A walking toy beetle needs a cover over the front of its body, where motor, circuit board and infrared receiver sit. Origin: body centre, on top of the deck; y points to the tail, mm.
- Deck: about 20 to each side, nose at y −39.4.
- 1.7 mm screws from below: at (±3.6, −30.9), from a seat 2.3 below the deck's top, tips 2.8 above it; at (±15.2, −8.2), tips 4.5 above it.
- Board: top 0.3 below the origin, on 2 mm pegs at (±11, −15) that rise to 1.2. Hold it down.
- Motor: boss at (1.16, −12.49), top at 7.7. Hold it down.
- Receiver: dome 4.2 across at (0, −24.7), centre at 7.5. It must see out.
- A moving wing behind: front edge at y −9 in the middle, −4.9 at x ±10.5, −7.3 at the flanks. Its middle dips to y −10.4.
- Finger pressure and 0.75 m falls. 200,000 a year.

ABS, injection moulded, suits a thin, creased cover that is pressed and dropped. The skin is 1.15 mm thick. Raised steps form the beetle's shield; the inside doesn't follow them, so the wall there is 1.85 to 2.35 mm. At up to twice the skin it takes about four times as long to cool, and it can sink and warp the shell. The hollow must step up under the shield by the same heights, each step set in by 1.2 mm so that the corners stay whole; posts, bosses and pad then reach up to the new inside.

The shell also does the clamping, which saves separate fasteners. Two 4 mm posts with 2.1 mm sockets go over the pegs, press on the board and locate the shell. A 2.4 mm pad meets the motor's boss and keeps the motor in its well.

Four bosses with 1.35 mm pilots take the screws from below, so none shows on the head. The nose bosses reach down to their sunken seat and give 5.1 mm of thread; the side ones give 4.5 mm.

The dome looks through a 4.7 mm hole, with 0.25 mm of room all round. The rear edge follows the wing's at a gap of 0.85 mm, and a notch in the middle leaves room for the wing as it dips.

The model, in FreeCAD:

```python
"""Head shell. x and y are the brief's; z counts from the floor under the beetle, so the brief's origin lies at z = 30.3 (deck_top)."""

import math
import FreeCAD as App
import Part
from FreeCAD import Vector


def sin(angle):
    return math.sin(math.radians(angle))


def cos(angle):
    return math.cos(math.radians(angle))


def tan(angle):
    return math.tan(math.radians(angle))


def polar(centre, radius, angle):
    return (centre[0] + radius * cos(angle), centre[1] + radius * sin(angle))


def bearing(start, end):
    return math.degrees(math.atan2(end[1] - start[1], end[0] - start[0]))


def on(side, point):
    return (side * point[0], *point[1:])


LEFT, RIGHT = 1, -1
SIDES = (LEFT, RIGHT)
wall = 1.2
draft, pin_draft = 1, 0.7
play = 0.2                    # running clearance of mouldings
close_play = 0.15             # a closer clearance, here between a gear and the motor's well above it
belly = 14.5
floor_top = belly + wall
gear_z, gear_face = floor_top + play, 2.2
gear_top = gear_z + gear_face
plate_z = gear_top + play
plate_top = plate_z + wall
shoulder_z = plate_z - wall
deck_top = 30.3
screw_length = 8
nose_screw_length = 16
pilot_d = 1.35
screw_boss_d = 4
head_boss_d = 3.6
module = 0.4
pinion_shift = 0.3
flat_teeth = 28
pinion_teeth = 8
flat_pitch = module * flat_teeth


def centres(pinion, wheel):
    return module * ((pinion + wheel) / 2 + pinion_shift)


mid_crank = (11.5, -1)
front_idler = (flat_pitch / 2, mid_crank[1] - math.sqrt(flat_pitch ** 2 - (mid_crank[0] - flat_pitch / 2) ** 2))      # meshes with its twin
second_axis = polar(front_idler, centres(pinion_teeth, flat_teeth), 232)
motor_axis = polar(second_axis, 3.8, 89)
fork_z, fork_height = plate_top + play, 1.6
fork_top = fork_z + fork_height
wheel_face, wheel_gap, pinion_gap = 1.2, 0.25, 0.55      # the last: from the second wheel up to the motor's pinion
second_wheel_z = fork_top + wheel_gap
second_wheel_top = second_wheel_z + wheel_face
first_wheel_z = second_wheel_top + pinion_gap
well_z = first_wheel_z + wheel_face + close_play
motor_z = well_z + 0.95
motor_length = 12
motor_top = motor_z + motor_length
motor_boss_height = 0.4
body_draft = 2
nose_screws = [on(side, (3.6, -30.9)) for side in SIDES]      # the nose screws go on into the head shell
tray_z = 28
head_screws, head_boss_top = [on(side, (15.2, -8.2)) for side in SIDES], 35.4       # reached through holes in the belly
board_pegs, board_peg_d = [on(side, (11, -15)) for side in SIDES], 2        # they locate the board and the head shell
board_z, board_thickness = tray_z + 1.2, 0.8
board_top = board_z + board_thickness
lens_at = (0, -24.7, 37.8)
lens_r = 2.1
head_rows = ((-41, 29.5, 3, 29.2, 5, 28.8, 7, 28.2, 10, 26.7),
             (-37, 32.4, 3.5, 31.8, 6.5, 31.0, 8.5, 30.2, 12.5, 27.4),
             (-31, 35.5, 6, 34.1, 11, 32.0, 13, 31.4, 17, 28.4),
             (-25, 37.6, 6, 36.5, 11, 34.5, 14.6, 33.9, 19.8, 30.2),
             (-19, 39.1, 6, 38.3, 11, 36.5, 14.9, 37.3, 21.1, 31.1),
             (-12, 39.8, 5.5, 39.3, 10.4, 38.0, 14.3, 39.0, 21.2, 31.3),
             (-3, 39.8, 4.5, 39.4, 9.5, 38.7, 13.3, 39.8, 20.8, 31.4))
shell_wall, shell_sections, skirt_z = 1.15, 15, 8
facet_crowns = (0.03, 0, 0.03, 0.04, 0)
head_plan = [(0.8, -39.5), (4, -38.6), (12.4, -31.6), (19.2, -23.9), (20.7, -17.5), (24, -16), (24, 0), (0, 0)]
seam, seam_gap = [(0, -9), (2, -8.8), (4, -6.3), (10.5, -4.9), (13.7, -5.4), (21, -7.3), (26, -7.6)], 0.85
tongue_room = [(0, -11), (2.7, -10.8), (4.4, -8.6), (5, -6.6), (0, -6.6)]      # the wing's tongue dips in here as it opens
shield_steps = (([(0, -42), (5.5, -41), (11.8, -30.5), (10.9, -20), (10.8, -14.4), (10.1, -12), (8.8, -10.2), (7, -9.1), (4, -8.7), (0, -8.7)], 0.7),
                ([(0, -28.2), (9.6, -31), (9.6, -20.6), (9.3, -15.6), (8.4, -13), (6.8, -11.2), (4.4, -10.3), (0, -10.3)], 0.95),
                ([(0, -20.6), (8.4, -25), (8.2, -20.8), (6.8, -15.8), (4.2, -13), (0, -13.6)], 1.2))
cheek_ridge = ([(12, -20.5), (18.2, -23.9), (18.5, -23), (12.3, -19.5)], 0.4)
tail_lean = 1.5


def both_sides(half):
    return [*half, *[(-x, y) for x, y in reversed(half) if x]]


def inset(outline, by):
    """The outline with every side moved in by so much."""
    corners = list(zip(outline[-1:] + outline[:-1], outline, outline[1:] + outline[:1]))
    inward = math.copysign(90, sum(p[0] * q[1] - q[0] * p[1] for _, p, q in corners))
    turns = [(p, bearing(o, p), (bearing(p, q) - bearing(o, p) + 180) % 360 - 180) for o, p, q in corners]
    return [polar(p, by / cos(turn / 2), way + turn / 2 + inward) for p, way, turn in turns]


def polygon(outline, z):
    return Part.makePolygon([Vector(x, y, z) for x, y in [*outline, outline[0]]])


def pad(outline, start, end, taper=0):
    """An outline drawn at start and extruded to end; with taper it narrows on the way."""
    foot = polygon(outline, start)
    if not taper:
        return Part.Face(foot).extrude(Vector(0, 0, end - start))
    head = polygon(inset(outline, abs(end - start) * tan(taper)), end)
    return Part.makeLoft([foot, head], True, True)


def turned(at, profile):
    """A profile of (radius, height) revolved about the vertical through at."""
    half = Part.makePolygon([Vector(at[0] + r, at[1], z) for r, z in [*profile, profile[0]]])
    return Part.Face(half).revolve(Vector(at[0], at[1], 0), Vector(0, 0, 1), 360)


def peg(at, d, start, end, taper=0):
    """A round boss, d across at start."""
    r = d / 2 - abs(end - start) * tan(taper)
    return turned(at, [(0, start), (d / 2, start), (r, end), (0, end)])


def bore(at, d, start, end, taper=0, mouth=0):
    """The body of a hole, d across at start; mouth chamfers it there."""
    r, into = d / 2 - abs(end - start) * tan(taper), math.copysign(mouth, end - start)
    return turned(at, [(0, start), *([(d / 2 + mouth, start)] if mouth else []), (d / 2, start + into), (r, end), (0, end)])


def cored(at, d, start, end, mouth=0.15):
    """A deep hole with a core pin's draft, d across half way in."""
    return bore(at, d + abs(end - start) * tan(pin_draft), start, end, pin_draft, mouth)


def evened(rows, count):
    """Rows at even steps, on curves that pass through the given ones and never overshoot them."""
    steps = [b[0] - a[0] for a, b in zip(rows, rows[1:])]
    rates = [[(v - u) / h for u, v in zip(a, b)] for a, b, h in zip(rows, rows[1:], steps)]
    slopes = [rates[0], *([2 * p * q / (p + q) if p * q > 0 else 0 for p, q in zip(a, b)] for a, b in zip(rates, rates[1:])), rates[-1]]
    out = []
    for i in range(count):
        s, k = i * sum(steps) / (count - 1), 0
        while k < len(steps) - 1 and s > steps[k]:
            s, k = s - steps[k], k + 1
        t, h = s / steps[k], steps[k]
        out.append([(1 + 2 * t) * (1 - t) ** 2 * a + t * (1 - t) ** 2 * h * p + t * t * (3 - 2 * t) * b + t * t * (t - 1) * h * q
                    for a, b, p, q in zip(rows[k], rows[k + 1], slopes[k], slopes[k + 1])])
    return out


def bezier(poles):
    curve = Part.BezierCurve()
    curve.setPoles(list(poles))
    return curve.toShape()


def carapace(rows, depth=0.0):
    """A creased body lofted along y through rows; with depth, the room that lies so far under its skin."""
    grid = [[Vector(0, r[0], r[1]), *(Vector(x, r[0], z) for x, z in zip(r[2::2], r[3::2]))] for r in evened(rows, shell_sections)]
    grid = [[*row, Vector(row[-1].x + (row[-1].z - skirt_z) * tan(body_draft), row[-1].y, skirt_z)] for row in grid]
    sections = []
    for i, row in enumerate(grid):
        ways = [(b - a).normalize() for a, b in zip([Vector(*on(RIGHT, tuple(row[1]))), *row], row)]
        half = []
        for j, point in enumerate(row):
            across = (ways[j] + ways[min(j + 1, len(row) - 1)]) * 0.5
            normal = across.cross(grid[min(i + 1, len(grid) - 1)][j] - grid[max(i - 1, 0)][j]).normalize()
            out = Vector(normal.x, 0, normal.z)
            moved = point - out * (depth / max(out.Length, 0.6) ** 2 / across.Length)
            z = moved.z if j < len(row) - 1 else skirt_z - depth
            half.append(Vector(moved.x, point.y - (z - deck_top) * tan(tail_lean), z))
        left = [(a, (a + b) * 0.5 + Vector(a.z - b.z, (a.x - b.x) * tan(tail_lean), b.x - a.x) * (2.0 * crown), b)
                for a, b, crown in zip(half, half[1:], facet_crowns)]
        right = [[Vector(*on(RIGHT, tuple(p))) for p in reversed(facet)] for facet in reversed(left)]
        sections.append(Part.Wire([*(bezier(f) for f in left),
                                   Part.LineSegment(left[-1][-1], right[0][0]).toShape(),
                                   *(bezier(f) for f in right)]))
    return Part.makeLoft(sections, True, False, False, 8)


def relief(body, half, height):
    """Patches of the body's skin, raised by height: across the middle, or one on each side."""
    outlines = [both_sides(half)] if half[0][0] == 0 else [[on(side, p) for p in half] for side in SIDES]
    return [body.translated(Vector(0, 0, height)).common(pad(outline, 26, 46)) for outline in outlines]


behind_seam = both_sides([*[(x, y - seam_gap) for x, y in seam], (26, 10), (0, 10)])


def head_skin():
    body = carapace(head_rows)
    skin = body
    for outline, height in (*shield_steps, cheek_ridge):
        for patch in relief(body, outline, height):
            skin = skin.fuse(patch)
    skin = skin.common(pad(both_sides(head_plan), deck_top, 46, body_draft))
    skin = skin.cut(pad(behind_seam, 20, 50))
    skin = skin.cut(pad(both_sides(tongue_room), 20, 50))
    return skin.cut(bore(lens_at[:2], 2 * lens_r + 0.5, 46, 30))


def head_room():
    """The hollow of the head shell, with what hangs in it left standing."""
    room = carapace(head_rows, shell_wall)
    room = room.common(pad(inset(both_sides(head_plan), wall), deck_top - 4, 46, body_draft))
    for at in board_pegs:
        room = room.cut(peg(at, screw_boss_d, board_top, 44, -draft))                   # posts that hold the board down
    for at in nose_screws + head_screws:
        room = room.cut(peg(at, head_boss_d, deck_top - 1, 44, -draft))                 # screw bosses
    return room.cut(peg(motor_axis, 2.4, motor_top + motor_boss_height, 44))            # pad that holds the motor down


shell = head_skin()
for at in board_pegs:
    # stock below the deck, which the room trims to the ends of the posts
    shell = shell.fuse(Part.makeCylinder(0.75 * screw_boss_d, 1.5, Vector(at[0], at[1], board_top - 0.5)))
shell = shell.cut(head_room())
for at in board_pegs:
    shell = shell.cut(cored(at, board_peg_d + 0.1, board_top, board_top + 6.2))
for at in nose_screws:
    shell = shell.fuse(peg(at, head_boss_d - 0.1, tray_z, deck_top, -draft))
    shell = shell.cut(cored(at, pilot_d, tray_z, shoulder_z + nose_screw_length + 0.6))
for at in head_screws:
    shell = shell.fuse(peg(at, head_boss_d - 0.1, deck_top, head_boss_top, -draft))
    shell = shell.cut(cored(at, pilot_d, deck_top, tray_z - wall + screw_length + 0.55))

result = shell.removeSplitter()
Part.show(result)
```
